A robot arm turns at its waist on this part, which also holds the shoulder. Origin: waist axis at the underside; x ahead, z up. Below, a reducer takes it on a 210 mm pilot and eight M12 on 232 mm, the first at 146.5° from x. The shoulder reducer (190 mm body, sixteen M8 on 214 mm) bolts on at y −88, its axis along y at x 75, z 240; its motor seats coaxially at y 30. Twelve M12 screws on 84 mm enter that reducer from the motor's side. The waist motor stands upright at (−64, 95, 90). Both motors have 110 mm pilots and four M8 on 145 mm. The waist motor's pinion is 54 mm across. The upper arm turns on the shoulder reducer, beyond y −108, and leans back to 100° from upright. On top, at z 370, a mast takes two M8 at x −55, y −50 and −8. At y 172, a cover's cleat takes two M6 at x −86 and −30, z 69.5. A 184 mm gear runs in grease inside, 28 mm up, round a 68 mm cable tube of 64 mm bore, whose cables leave rearward. Peak torques are 3500 N m at the shoulder and 2450 at the waist. 100 a year, for dusty docks.

Two reducers and two motors must stay in line under 3500 N m. I cast the part in iron: it is stiff, and weight so near the waist axis costs the arm little. Sand casting gives the closed rooms inside, with two cores. One forms the shoulder reducer's room, the other the gear room with the bend that leads the cables out to the rear. The mould parts on the plane through the waist axis, and the outside falls away from it to both sides. At the thinnest spot, 7.4 mm of iron parts the cables' bend from the lower of the two pockets beside the shoulder reducer's room. With that pocket's floor 5 mm lower, only 2.5 mm would be left, which is too thin to cast soundly.

The gear room has a 96 mm radius, 4 mm more than the gear. Its roof has a seat for a lip seal on the cable tube, so that the grease stays off the cables. The motor's 110 mm bore runs right through to the shoulder reducer, so the twelve screws go in that way.

At the peak, each of the sixteen M8 screws must hold 3500/(16 × 0.107) = 2.0 kN by friction. All seats but the cleat's, which is left as cast, are milled, from four sides.

The part in FreeCAD (millimetres):

```python
"""Turret. The origin lies on the waist axis (J1) at the height of the shoulder axis (J2), 240 mm above the underside."""

import math
import FreeCAD as App
import Part
from FreeCAD import Vector

X, Y, Z = Vector(1, 0, 0), Vector(0, 1, 0), Vector(0, 0, 1)
PITCH = {3: 0.5, 4: 0.7, 5: 0.8, 6: 1, 8: 1.25, 10: 1.5, 12: 1.75, 16: 2}  # ISO metric coarse
STOCK = 3  # left on castings for machining
TOOLING = 6.6  # holes by which large pieces are screwed to the mill's plate
GREASE_PORT = 10  # M10 x 1, for taper plugs DIN 906


def pos(x, y, z):
    return App.Placement(Vector(x, y, z), App.Rotation())


def facing(origin, normal):
    """A place on a face: +z points out of it, so holes and screw shanks run along -z."""
    x_dir = Y if abs(normal.x) > 0.5 else X
    return App.Placement(Vector(*origin), App.Rotation(x_dir, normal.cross(x_dir), normal, "ZXY"))


def circle_of(pcd, count, start=0):
    return [(pcd / 2 * math.cos(a), pcd / 2 * math.sin(a)) for a in (math.radians(start + 360 * k / count) for k in range(count))]


def oblong(x0, x1, y0, y1, radius=0):
    return [(x0, y0, radius), (x1, y0, radius), (x1, y1, radius), (x0, y1, radius)]


def on(place, points):
    return [place * pos(x, y, 0) for x, y in points]


HERE, FLIP = App.Placement(), App.Placement(Vector(0, 0, 0), App.Rotation(X, 180))
BACKWARD, LEFTWARD = Vector(-1, 0, 0), Vector(0, -1, 0)
FOOT_TO_J2 = 425
J2_OUT = 75
ARM_FACE = -108  # the upper arm's two bolting faces
J1_REDUCER = dict(body=210, length=73, flange_to=50, pcd=232, bolts=8, bolt=12)
J2_REDUCER = dict(flange=236, body=190, length=95, flange_to=23, pcd=214, bolts=16, bolt=8)
RECESS = 3  # each carrier sits so deep in its link
LARGE_MOTOR = dict(pilot=110, pcd=145, bolt=8, shaft_to=62)
FOOT_TOP = 135
J1_SEAT = FOOT_TOP - FOOT_TO_J2 + J1_REDUCER["flange_to"]  # the turret's underside
J1_MODULE, J1_WHEEL_TEETH, J1_PINION_TEETH, J1_MOTOR_ANGLE, J1_MOTOR_Z = 2, 90, 25, 124, -150
J1_CENTRES = J1_MODULE * (J1_WHEEL_TEETH + J1_PINION_TEETH) / 2
J1_MOTOR = pos(*circle_of(2 * J1_CENTRES, 1, J1_MOTOR_ANGLE)[0], J1_MOTOR_Z)
J1_MOTOR_PAD = (-82, 66, -66, 82)
J1_GEAR_Z = J1_MOTOR_Z - LARGE_MOTOR["shaft_to"]
J1_CASE_START = J1_MOTOR_ANGLE + 22.5
J2_OUTPUT = facing((J2_OUT, ARM_FACE - RECESS, 0), Y)
J2_SEAT = ARM_FACE - RECESS + J2_REDUCER["flange_to"]
J2_MOTOR = facing((J2_OUT, 30, 0), Y)
TURRET_SIDE = [(170, -172, 31), (J2_OUT, 0, 127), (-55, 110, 25), (-55, -172, 31)]  # circles x, z, radius
TURRET_BACK, HOOD_FOOT, HOOD_SLOPE, HOOD_WALL = 6, 44, 0.68, 14
SLAB_ROWS = [(-105, -68, 74), (-60, -116, 150), (0, -136, 196), (116, -133, 192), (172, -131, 14)]  # y, rear x, front x
SLAB_BOTTOM, SLAB_TOP, TURRET_SKIRT = -194, -142, 131
TURRET_POCKETS = [[(-56, 46, 15), (-12, 96, 9), (-56, 87, 15)], [(-57, -38, 14), (-57, -59, 14), (-30, -64, 10)]]  # the lower one's floor leaves 7.4 mm of iron over the cables' bend
TURRET_CHAMBER = [(x, y, 9) for x, y in ((-62, -76), (118, -76), (118, -28), (165, -28), (165, -7), (48, -7), (48, -48), (-62, -48))]
TUNNEL, TUNNEL_BEND, GEAR_ROOM, GEAR_ROOF, PINION_ROOM = 64, 75, 96, -186, 63
TUBE_SEAL, TUBE_SEAL_Z = (68, 80, 8), -176  # shuts the gear room against the cable tunnel
COVER_Z = -163
CLEAT, CLEAT_SCREWS = (120, 15, 30), [(-28, 0), (28, 0)]
CLEAT_FACE = facing((-58, SLAB_ROWS[-1][0], COVER_Z - CLEAT[1] / 2), Y)
MAST_Z, MAST_X = 130, -55
HOOD_HOLES = [facing((204, y, z), X) for y, z in ((26, -9), (60, -63))]
J1_TOOLING = [pos(*circle_of(J1_REDUCER["pcd"], 8, J1_CASE_START)[k], J1_SEAT) * FLIP for k in (1, 6)]  # they run on from threads of the cases
J2_TOOLING = [facing((J2_OUT + x, J2_SEAT, z), LEFTWARD) for x, z in circle_of(J2_REDUCER["pcd"], 16)[4::3]]
MAST_SCREWS = [pos(MAST_X, y, MAST_Z) for y in (-50, -8)]
J1_GREASE = [pos(50, 62, SLAB_TOP - 1.6), facing((-83, -61, -132), BACKWARD)]  # inlet, and outlet at the top of the gear room
J2_GREASE = on(facing((J2_OUT, TURRET_BACK, 0), Y), [(78, 0), (0, -78)])


def outline(corners, plane=HERE):
    """A face through corners (x, y) or (x, y, radius)."""
    ends = []
    for before, corner, after in zip([corners[-1], *corners], corners, [*corners[1:], corners[0]]):
        at, radius = Vector(*corner[:2]), corner[2] if len(corner) > 2 else 0
        back, ahead = ((Vector(*other[:2]) - at).normalize() for other in (before, after))
        half = math.acos(max(-1, min(1, back.dot(ahead)))) / 2
        reach = radius / math.tan(half) if radius else 0
        ends.append((at + back * reach, at + (back + ahead).normalize() * (radius / math.sin(half) - radius) if radius else None, at + ahead * reach))
    edges = []
    for (start, middle, end), following in zip(ends, [*ends[1:], ends[0]]):
        if middle is not None:
            edges.append(Part.Arc(start, middle, end).toShape())
        if (following[0] - end).Length > 1e-6:
            edges.append(Part.makeLine(end, following[0]))
    return Part.Face(Part.Wire(edges)).transformed(plane.toMatrix())


def belt(circles, plane=HERE):
    """The face that a belt encloses when it runs anticlockwise round circles (x, y, radius); a negative radius is a hollow."""
    following = [*circles[1:], circles[0]]
    ways = [math.atan2(b[1] - a[1], b[0] - a[0]) + math.asin((a[2] - b[2]) / math.dist(a[:2], b[:2])) for a, b in zip(circles, following)]
    touch = lambda c, way: Vector(c[0] + c[2] * math.sin(way), c[1] - c[2] * math.cos(way), 0)
    edges = []
    for circle, after, arrive, leave in zip(circles, following, [ways[-1], *ways], ways):
        sweep = (leave - arrive) % math.tau - (math.tau if circle[2] < 0 else 0)
        edges.append(Part.Arc(*(touch(circle, arrive + sweep * f) for f in (0, 0.5, 1))).toShape())
        edges.append(Part.makeLine(touch(circle, leave), touch(after, leave)))
    return Part.Face(Part.Wire(edges)).transformed(plane.toMatrix())


def inset(circles, by):
    return [(x, y, r - d) for (x, y, r), d in zip(circles, by if isinstance(by, list) else [by] * len(circles))]


def side_at(y):
    return App.Placement(Vector(0, y, 0), App.Rotation(X, 90))


def across_at(x):
    return facing((x, 0, 0), X)


def level_at(z):
    return pos(0, 0, z)


def lofted(levels, draw=belt, plane=side_at):
    """A cast body through levels (height, outline's numbers, blend): straight between levels, each crease blended over so many millimetres."""
    def mix(a, b, f):
        return a[0] + (b[0] - a[0]) * f, [tuple(u + (v - u) * f for u, v in zip(p, q)) for p, q in zip(a[1], b[1])]

    def toward(a, b):
        far = math.hypot(a[0] - b[0], max(abs(u - v) for p, q in zip(a[1], b[1]) for u, v in zip(p, q)))
        return mix(a, b, min(a[2] / far, 0.48))

    bands, last = [], levels[0]
    for before, level, after in zip(levels, levels[1:], levels[2:]):
        start, end = toward(level, before), toward(level, after)
        bands += [[last, start], [start, mix(mix(start, level, 0.5), mix(level, end, 0.5), 0.5), end]]
        last = end
    bands = [band for band in bands + [[last, levels[-1]]] if abs(band[0][0] - band[-1][0]) > 1e-6]
    section = lambda level: draw(level[1], plane(level[0]))
    faces = [face for band in bands for face in Part.makeLoft([section(level).OuterWire for level in band], False, len(band) == 2, False, 8).Faces]
    skin = Part.makeCompound([section(bands[0][0]), *faces, section(bands[-1][-1])])
    skin.sewShape()
    body = Part.Solid(skin.Shells[0])
    if not body.isValid():
        body.fix(1e-6, 1e-6, 1e-3)
    return body


def turned(profile, place=HERE):
    """Revolves a profile of (radius, height) about the z axis of a place."""
    return outline(profile, place * side_at(0)).revolve(place.Base, place.Rotation.multVec(Z), 360)


def holes(places, d, depth, above=0):
    return [Part.makeCylinder(d / 2, depth + above, place.multVec(Vector(0, 0, -depth)), place.Rotation.multVec(Z)) for place in places]


def tapped(places, m, depth):
    """Blind threads, with the tap drill running on three pitches to its point."""
    core, floor = (m - PITCH[m]) / 2, -depth - 3 * PITCH[m]
    profile = [(0, floor - core * math.tan(math.radians(20))), (core, floor), (core, -depth), (m / 2, -depth), (m / 2, 0), (0, 0)]
    return [turned(profile, place) for place in places]


def seat(place, d, depth, above=0, lead=0.5):
    """A bored seat with a lead-in."""
    return turned([(0, -depth), (d / 2, -depth), (d / 2, -lead), (d / 2 + lead, 0), *([(d / 2 + lead, above)] if above else []), (0, above)], place)


def block(x0, x1, y0, y1, z0, z1, radius=0, place=HERE):
    return outline(oblong(x0, x1, y0, y1, radius), place * level_at(z0)).extrude(place.Rotation.multVec(Vector(0, 0, z1 - z0)))


def machined(place, size=600, height=STOCK + 5):
    """All that stands above a face, within a square."""
    return block(-size / 2, size / 2, -size / 2, size / 2, 0, height, place=place)


def lying(profile):
    """A round cast boss whose axis lies in the parting, so that its ends fall away to both sides."""
    r = max(point[0] for point in profile) + 1
    start, end, fall = profile[0][1], profile[-1][1], 0.026 * r
    roof = outline([(0, start), (r, start + fall), (r, end - fall), (0, end), (-r, end - fall), (-r, start + fall)], across_at(-r))
    longer = [(point[0], point[1] + (point[1] == end) - (point[1] == start), *point[2:]) for point in profile]
    return turned(longer).common(roof.extrude(X * (2 * r)))


def bolt_circle(unit, start=0):
    return circle_of(unit["pcd"], unit.get("bolts", 4), start if "bolts" in unit else 45)


def turret_skirt():
    """The ring round the J1 reducer, bevelled where the upper arm passes when it leans right back."""
    skirt = lying([(0, J1_SEAT - STOCK - 2.5), (TURRET_SKIRT, J1_SEAT - STOCK - 2.5), (TURRET_SKIRT, SLAB_BOTTOM + 10, 3), (40, SLAB_BOTTOM + 18), (0, SLAB_BOTTOM + 18)])
    bevel = [(TURRET_SKIRT + 2, SLAB_BOTTOM - 26), (TURRET_SKIRT + 2, SLAB_BOTTOM + 20), (TURRET_SKIRT - 32, SLAB_BOTTOM + 20)]
    start = App.Placement(Vector(0, 0, 0), App.Rotation(Z, 230))
    return skirt.cut(outline(bevel, start * side_at(0)).revolve(Vector(0, 0, 0), Z, 46))


def turret_body():
    face = J2_SEAT - STOCK
    slab = lambda y, rear, front: (y, oblong(rear, front, SLAB_BOTTOM + abs(y) * 0.026, SLAB_TOP - abs(y) * 0.026, 12), 14 if y else 0)
    inside = [(201 - HOOD_WALL - 28, SLAB_TOP + 22, 28), (J2_OUT, 0, 127 - HOOD_WALL), (-200, 84, 28), (-200, SLAB_TOP + 22, 28)]
    boss = lambda half: oblong(J2_OUT - half, J2_OUT + half, -half, half, 14)
    notch = [(174, -130, 11), (174, -104, 11), (136, -132, 9)]
    body = lofted([(face, inset(TURRET_SIDE, 14), 0), (face, inset(TURRET_SIDE, [8, 7, 3, 3]), 3), (-54, inset(TURRET_SIDE, [6.5, 6, 2, 2]), 5),
                   (-42, inset(TURRET_SIDE, 1), 5), (0, TURRET_SIDE, 0), (122, inset(TURRET_SIDE, 3), 8), (122, inset(TURRET_SIDE, 20), 0)])
    body = body.cut(lofted([(TURRET_BACK, inset(inside, 3), 0), (140, inside, 0)]))
    slope = [(HOOD_FOOT + 160 * HOOD_SLOPE, -160), (200, -160), (200, 150), (TURRET_BACK, 150), (TURRET_BACK, (HOOD_FOOT - TURRET_BACK) / HOOD_SLOPE, 30)]
    body = body.cut(outline(slope, across_at(-250)).extrude(X * 500))
    body = body.fuse(lofted([slab(*row) for row in SLAB_ROWS], outline))
    body = body.fuse(lofted([(2, boss(63), 0), (J2_MOTOR.Base.y + STOCK, boss(62), 0)], outline))
    body = body.fuse(turret_skirt())
    tilt = App.Rotation(Z, Vector(0, -0.03, 1))
    body = body.fuse(lofted([(z, [(0, 50, 60), (J1_MOTOR.Base.x, J1_MOTOR.Base.y, 41), (-66, 50, 48)], 0) for z in (J1_GEAR_Z - 22, SLAB_BOTTOM + 12)],
                            plane=lambda z: App.Placement(Vector(0, 0, z), tilt)))
    body = body.cut(lofted([(face - 1, notch, 0), (-40, inset(notch, 3), 3), (-40, inset(notch, 8), 0)]))
    return body.removeSplitter()


def turret_cores():
    """The room for the J2 reducer with two pockets beside it, and the J1 gear room with the cable tunnel that leaves it to the rear."""
    r, floor = J2_REDUCER["body"] / 2 - STOCK, J2_REDUCER["length"] + 3
    shoulder = [lofted([(-70, inset(pocket, 6), 0), (-70, inset(pocket, 2), 3), (TURRET_BACK + 1, pocket, 0)]) for pocket in TURRET_POCKETS]
    shoulder.append(turned([(0, -10), (r - 1.5, -10), (r, 22), (r - 2, floor, 4), (52, floor), (50, 175), (0, 175)], J2_OUTPUT))
    tunnel = Part.Face(Part.Wire(Part.makeCircle(TUNNEL / 2, Vector(0, 0, GEAR_ROOF))))
    waist = [
        turned([(0, J1_SEAT - 42), (101, J1_SEAT - 38), (101, J1_SEAT + 20), (GEAR_ROOM, J1_SEAT + 21), (GEAR_ROOM, GEAR_ROOF, 3), (0, GEAR_ROOF + 3)]),
        outline(TURRET_CHAMBER, level_at(GEAR_ROOF - 1)).extrude(Z * 63),
        turned([(0, -LARGE_MOTOR["shaft_to"] - 9), (PINION_ROOM / 2, -LARGE_MOTOR["shaft_to"] - 9, 3), (PINION_ROOM / 2, -14), (0, -14)], J1_MOTOR),
        tunnel.revolve(Vector(-TUNNEL_BEND, 0, GEAR_ROOF), LEFTWARD, 90),
        turned([(0, 0), (TUNNEL / 2, 0), (TUNNEL / 2, 74), (0, 76)], facing((-TUNNEL_BEND, 0, GEAR_ROOF + TUNNEL_BEND), BACKWARD)),
    ]
    return shoulder + waist


underside, shoulder = pos(0, 0, J1_SEAT) * FLIP, facing((J2_OUT, J2_SEAT, 0), LEFTWARD)
turret = turret_body()
for tools in [
    turret_cores(),
    machined(underside, 280, 10),
    seat(underside, J1_REDUCER["body"], J1_REDUCER["length"] - J1_REDUCER["flange_to"] + 2),
    tapped([p * FLIP for p in on(pos(0, 0, J1_SEAT), bolt_circle(J1_REDUCER, J1_CASE_START))], J1_REDUCER["bolt"], 22),
    seat(pos(0, 0, GEAR_ROOF + 1) * FLIP, TUBE_SEAL[1], TUBE_SEAL_Z - GEAR_ROOF - 1, 3, 1.5),
    tapped(on(CLEAT_FACE, CLEAT_SCREWS), 6, 12),
    block(*J1_MOTOR_PAD, 0, 12, 11, J1_MOTOR),
    seat(J1_MOTOR, LARGE_MOTOR["pilot"], 8),
    holes([J1_MOTOR], PINION_ROOM - 4, 16),
    tapped(on(J1_MOTOR, bolt_circle(LARGE_MOTOR)), LARGE_MOTOR["bolt"], 14),
    holes([shoulder], J2_REDUCER["flange"] + 8, 0, 8),
    seat(shoulder, J2_REDUCER["body"], J2_REDUCER["length"] - J2_REDUCER["flange_to"] + 2),
    tapped(on(shoulder, bolt_circle(J2_REDUCER)), J2_REDUCER["bolt"], 18),
    machined(J2_MOTOR, 140),
    seat(J2_MOTOR, LARGE_MOTOR["pilot"], 46),
    tapped(on(J2_MOTOR, bolt_circle(LARGE_MOTOR)), LARGE_MOTOR["bolt"], 14),
    machined(pos(0, 0, MAST_Z)),
    tapped(MAST_SCREWS, 8, 16),
    holes(HOOD_HOLES, 8, 22),
    holes(J1_GREASE, GREASE_PORT, 44, 1),
    holes(J2_GREASE, GREASE_PORT, 20, 1),
    holes(J1_TOOLING + J2_TOOLING, TOOLING, 102),
]:
    turret = turret.cut(tools)

result = turret.removeSplitter()
Part.show(result)
```
